The top hand of a quartz clock steps once a second, driven by a tiny motor on one AA cell, so every bit of weight and imbalance counts.

- It fits a steel pin, 1.0 across with a 0.15 chamfer at its tip.
- The minute hand's face lies 2.3 below the pin's tip.
- The lens is 2.1 above the tip, and a finger can press it in by about 0.6.
- The dial's ticks run from radius 19.7 to 22.5; the hand must cross them.
- It should hide the ends of pin and tubes, the widest 5 across, and be dark on a white dial.
- It is pressed on once and must not slip. 20,000 a year.

A pin this thin needs a long grip, more than thin sheet can give, so I mould the hand in black acetal with its socket in one piece. It weighs about 0.09 g.

The socket is 1.8 long and 2.6 across, and ends 0.5 above the minute hand. Its bore is 1.2 with three flats that stand 0.9 apart as an inscribed circle, 0.1 tight on the pin. Flats give way more easily than a full round would, and a straight bore leaves the mould without an undercut.

The pin bottoms under a 1 mm cap. That leaves 1.1 to the lens, and about 0.5 when it is pressed. The cap is 6.2 across and hides the tubes.

The blade is 1 wide and reaches 24.5, past the ticks. A 7 mm tail takes off part of its imbalance.

The part in FreeCAD (millimetres):

```python
"""Seconds hand, pointing along +y. Its face is at z = 0, and the pin's tip comes to z = -1."""

import math
import FreeCAD as App
import Part
from FreeCAD import Vector

DRAFT = 1
SLOPE = math.tan(math.radians(DRAFT))
SECONDS_PIN = 1
STEM_W = 1.1
SECONDS_CAP = 6.2
SECONDS_L = 24.5
SECONDS_TAIL = 7
SECONDS_T, SECONDS_W = 1, 1
SOCKET_D, SOCKET_L, SOCKET_BORE, SOCKET_GRIP = 2.6, 1.8, 1.2, 0.1

Z = Vector(0, 0, 1)


def arm(length, width):
    """Flat arm from the axis along +y, with a round tip."""
    r = width / 2
    a, b = Vector(-r, 0, 0), Vector(r, 0, 0)
    c, d = Vector(r, length - r, 0), Vector(-r, length - r, 0)
    outline = Part.Wire([
        Part.LineSegment(a, b).toShape(),
        Part.LineSegment(b, c).toShape(),
        Part.Arc(c, Vector(0, length, 0), d).toShape(),
        Part.LineSegment(d, a).toShape(),
    ])
    return Part.Face(outline).extrude(Vector(0, 0, -SECONDS_T))


# the cap's seam is turned to +y, where the arm covers it
cap = Part.makeCylinder(SECONDS_CAP / 2, SECONDS_T, Vector(0, 0, -SECONDS_T))
cap = cap.rotated(Vector(0, 0, 0), Z, 90)
pointer = arm(SECONDS_L, SECONDS_W)
tail = arm(SECONDS_TAIL, STEM_W).rotated(Vector(0, 0, 0), Z, 180)

socket = Part.makeCone(
    SOCKET_D / 2,
    SOCKET_D / 2 - SLOPE * SOCKET_L,
    SOCKET_L,
    Vector(0, 0, -SECONDS_T),
    Vector(0, 0, -1),
)
hand = cap.multiFuse([pointer, tail, socket])

# the pin bottoms in a straight bore, whose three flats grip it
flats_r = (SECONDS_PIN - SOCKET_GRIP) / 2 / math.cos(math.pi / 3)
corners = [
    Vector(flats_r * math.cos(math.radians(a)), flats_r * math.sin(math.radians(a)), -SECONDS_T)
    for a in (0, 120, 240)
]
flats = Part.Face(Part.makePolygon(corners + corners[:1])).extrude(Vector(0, 0, -SOCKET_L))
# the bore's seam is turned to -x, where a flat removes it
bore = Part.makeCylinder(SOCKET_BORE / 2, SOCKET_L, Vector(0, 0, -SECONDS_T - SOCKET_L))
bore = bore.rotated(Vector(0, 0, 0), Z, 180).common(flats)

result = hand.cut(bore).removeSplitter()
Part.show(result)
```
